When the user pinches two tabs on a syringe pump, this slide opens the split nut; when they let go, it must lock the nut shut. Heights are from the lead screw's axis, y to the rear.

It runs along y in a pocket in the pusher: y ±46, 18 to 34 mm up, 9 mm deep, corner radius 4.2 mm. Two 4 mm steel pins, one in each nut half, reach 8 mm into it. The pin at y −2.5, 25 mm up, must rise 2 mm; the one at y 11, 27 mm up, must drop 2 mm. With the nut shut, each pin pushes in its opening direction with up to 119 N.

The moving tab sits on a 5 mm pin pressed in from above at y −15.5. The finger pushes it to the rear, 57.5 mm up, and the pusher stops that pin after 6 mm. A 6 mm spring of 1 N/mm, 27 mm free, returns the slide from the pocket's rear end and should work from 20 to 14 mm. Finger force: 25 N at most. Greased; 1,500 a year.

A spring that held 119 N on each pin would be far beyond a 25 N pinch. So the slots do the locking: each starts with a level stretch, on which the pin's push has no component along the slide. The spring only returns it, with 7 to 13 N.

After 1.8 mm of level travel, 30° ramps move each pin 2 mm from its closed place within the 6 mm stroke. The slots are 4.4 mm wide. At 119 N on 4 × 8 mm, a pin presses with 3.7 MPa, which greased C360 brass stands well. I mill the slide from that.

The finger pushes 31.5 mm above the slide's middle and tries to cock it. The slide is therefore 85 mm long, with 76.6 mm of straight edge between its rounded corners. It would jam only at a friction of 76.6 / (2 × 31.5) = 1.2. Each end keeps 0.5 mm from the pocket, so the tab's pin makes the stop.

A 6.4 mm bore, 13.5 mm deep, houses the spring and sets its 20 mm length. Thickness is 8.9 mm, for free running.

CAD program (CadQuery, mm):

```python
"""Cam slide. More than twice as long as the finger stands above it, so that it can't cock.

Heights (z) count from 12 mm below the lead screw's axis.
"""

from math import radians, tan
import cadquery as cq

PUSHER_TOP = 58.5
TAB_LIFT = 0.4
TAB_HOLE = (5, 12.1)
RELEASE = 6
RAMP = 30
CAM_D = 4
CAM_PINS = {1: (-2.5, 37), -1: (11, 39)}  # of the half that opens upward, and of the one that opens downward
CAM_SLOT = 4.4
CAM_PLAY = 0.05
CAM_RISE = 2.4
NUT_PLAY = 0.05
SLIDE_T, SLIDE_Z, SLIDE_WAY, POCKET_R = 9, (30, 46), 92, 4.2  # slide, slots and halves are greased
SLIDE_Y = (0.5 - SLIDE_WAY / 2, SLIDE_WAY / 2 - RELEASE - 0.5)
SPRING_D = 6
SPRING_SEAT = 26
SPRING_Z = sum(SLIDE_Z) / 2
STEM_D = 5
STEM_Y = 15.5
STEM_L = 35
STEM_TOP = PUSHER_TOP + TAB_LIFT + TAB_HOLE[1]


def cam_slot(way, radius):
    """In y and z, about a pin's path: level where the nut is shut, then a ramp."""
    (y, z), run = CAM_PINS[way], CAM_RISE / tan(radians(RAMP))
    z -= way * ((CAM_SLOT - CAM_D) / 2 - CAM_PLAY)
    path = [(y, z), (y + run - RELEASE, z), (y - RELEASE, z + way * CAM_RISE)]
    return cq.Workplane("YZ").polyline(path).offset2D(radius).extrude(SLIDE_T, both=True)


slide = (
    cq.Workplane("XY", origin=(0, sum(SLIDE_Y) / 2, sum(SLIDE_Z) / 2))
    .box(SLIDE_T - 2 * NUT_PLAY, SLIDE_Y[1] - SLIDE_Y[0], SLIDE_Z[1] - SLIDE_Z[0] - 2 * NUT_PLAY)
    .edges("|X")
    .fillet(POCKET_R)
)
for way in CAM_PINS:
    slide = slide.cut(cam_slot(way, CAM_SLOT / 2))

spring_hole = (
    cq.Workplane("XZ", origin=(0, SLIDE_Y[1], SPRING_Z))
    .circle((SPRING_D + 0.4) / 2)
    .extrude(SLIDE_Y[1] - SPRING_SEAT)
)
stem_hole = cq.Workplane("XY", origin=(0, -STEM_Y, STEM_TOP)).circle(STEM_D / 2).extrude(-STEM_L)

result = slide.cut(spring_hole).cut(stem_hole)
```
